Below the lowest breakers of a switchboard one narrow gap in the dead front stays without a breaker, and live bus ends stand behind it. Design the strip that closes it. A finger pressing with 10 N must not open a way in.

The gap runs from 558.1 to 595.1 mm above the floor, between two steel plates whose faces lie 24 behind the cabinet's front. At each side a galvanised rail offers a seat 25.5 behind the front. The seat starts 252 from the centre line and has a 6.4 mm hole at 264 and an M6 thread at 340, both at height 576.9. Gutter covers, with their inner edges 326 from the centre line, come down to 24 behind the front and hide what lies outside them.

The strip must be earthed to the rails and be removable from the front. Indoors; 1,000 a year.

Between the two rails the strip spans 504 mm unsupported, so stiffness decides its shape. Flat 1.5 mm steel, 33.5 mm high, would bow 10 × 504³ / (48 × 210,000 × 9.4) = 13.5 mm under the finger. I fold both long edges back by 14 mm, which brings this down to about 0.1 mm.

The flanges are only 498 mm long and stop 3 mm before the rails. Beyond them the strip runs on flat to 698 mm overall, so its ends lie on the rails and under the gutter covers. The sheet's 1.5 mm just fills the step between rail and neighbouring plates.

The height leaves 1.4 mm above and 2.1 mm below, too little for a finger. Holes of 7.5 mm take push rivets near the rails' inner ends, and 7 mm holes take the M6 screws. The strip is laser-cut, bent and powder coated, but both ends stay bare, so the screws earth it.

CAD program (FreeCAD, mm):

```python
"""Blank filler. Closes the one unit that no breaker takes.
From the middle of its front face, which lies 24 behind the cabinet's front and 576.9 above the floor; y runs back, z up."""

import FreeCAD as App
import Part
from FreeCAD import Vector

COVER_T = 1.5
CLEAR_6 = 7
UNIT = 1.375 * 25.4  # mounting unit X
PLATE_FOLD = 14
PLATE_GAP = 1.4
FILLER_W = 698
FILLER_SCREW = (340, 25)
RED_RIVET_X = 264
RIVET_CLEAR = 7.5
BOTH = (-1, 1)


def rounded_block(length, y, half_height, radius):
    """A block from y to the flange ends, with its two long edges at y rounded."""
    block = Part.makeBox(length, PLATE_FOLD - y, 2 * half_height, Vector(-length / 2, y, -half_height))
    edges = [e for e in block.Edges if abs(e.CenterOfMass.y - y) < 1e-6 and abs(e.CenterOfMass.z) > 1e-6]
    return block.makeFillet(radius, edges)


def hole(x, d):
    """A cutter through the sheet, along y."""
    return Part.makeCylinder(d / 2, COVER_T + 2, Vector(x, -1, 0), Vector(0, 1, 0))


half, flanged = (UNIT - PLATE_GAP) / 2, 2 * RED_RIVET_X - 30

strip = Part.makeBox(FILLER_W, COVER_T, 2 * half, Vector(-FILLER_W / 2, 0, -half))
relief_w, relief_h = flanged + 2 * COVER_T, 2 * COVER_T + 1
for s in BOTH:
    corner = Vector(-relief_w / 2, -1, s * half - relief_h)
    strip = strip.cut(Part.makeBox(relief_w, COVER_T + 2, 2 * relief_h, corner))

# flanges
outside = rounded_block(flanged, 0, half, 2 * COVER_T)
inside = rounded_block(flanged, COVER_T, half - COVER_T, COVER_T)
strip = strip.fuse(outside.cut(inside)).removeSplitter()

holes = [hole(s * RED_RIVET_X, RIVET_CLEAR) for s in BOTH]
holes += [hole(s * FILLER_SCREW[0], CLEAR_6) for s in BOTH]  # its bare ends are screwed to the trim rails
strip = strip.cut(holes)

result = strip
Part.show(result)
```
